At the rear of each lifting arm a bearing eye swings through 35 degrees on a fixed 20 mm pin, in mud, with up to 20 kN across it. The pin is held by two bracket plates with 80 mm between them, and shims of about 3 mm go on each side of the eye. The eye joins the arm's two plates, which are 6 mm thick with 56 mm between them and end in a 26 mm radius about the pin. It houses two bronze bushes, 20 x 23 x 25, and at each end a wiper, 20 x 26 x 4. A grease gun reaches it from behind and above. We need 120 a year.

Between brackets and shims 74 mm remain. I make the eye 73.5 long, which leaves 0.5 mm of play. It passes through both arm plates and is welded to each, so it also ties them together.

Bar of 40 mm diameter leaves 6 mm of plate round it inside the 26 mm radius, and 8.5 mm of wall round the 23 mm bore. S355 welds readily to the arm. On two bushes, 20 kN over 2 x 25 x 20 mm is 20 MPa, modest for bronze at this slow swing.

Each end has a 26 mm recess, 4.2 deep, for the wiper. The bushes leave a gap in the middle. An M6 nipple hole breaks into it, 33 degrees above the rearward horizontal, so fresh grease flows out past both bushes. The bore is reamed after welding, in line with the other arm's, because welding pulls it. The program shows it finished, at 23 mm: turn it to 22.5 before welding, so that the reamer has 0.5 mm to take out.

CAD program (CadQuery, mm):

```python
"""Pivot boss. The pin's axis is z, with z = 0 midway along the eye; x points to the rear and y up."""

import cadquery as cq

NIPPLE_TAP = 7
BRACKET_GAP = 80
SHIM_T, SIDE_PLAY = 3, 0.5  # shim packs beside each eye and under each pin's washer are picked to suit the weldments
BUSH_SEAT = 23
WIPER = (26, 4)
BASE_EYE_W = BRACKET_GAP - 2 * SHIM_T - SIDE_PLAY
PIVOT_NIPPLE = (20, 33, 10)  # the place of a grease nipple (radius and angle) and the length of its drilling


def grease_way(r, angle, length):
    """The M6 hole of a grease nipple, and its drilling."""
    tapping = cq.Workplane("YZ", origin=(r - NIPPLE_TAP, 0, 0)).circle(3).extrude(NIPPLE_TAP + 1)
    return (
        cq.Workplane("YZ", origin=(r - length, 0, 0))
        .circle(2.5)
        .extrude(length)
        .union(tapping)
        .rotate((0, 0, 0), (0, 0, 1), angle)
    )


def eye_bore(width):
    """The seats of two bushes and two wipers."""
    floor = width / 2 - WIPER[1] - 0.2
    wipers = cq.Workplane("XY").circle(WIPER[0] / 2).extrude(width / 2, both=True)
    land = cq.Workplane("XY").circle(WIPER[0] / 2).circle(BUSH_SEAT / 2).extrude(floor, both=True)
    return wipers.cut(land)


boss = (
    cq.Workplane("XY")
    .circle(20)
    .extrude(BASE_EYE_W / 2, both=True)
    .faces("|Z")
    .edges()
    .chamfer(1)
    .cut(eye_bore(BASE_EYE_W))
    .cut(grease_way(*PIVOT_NIPPLE))
)

result = boss
```
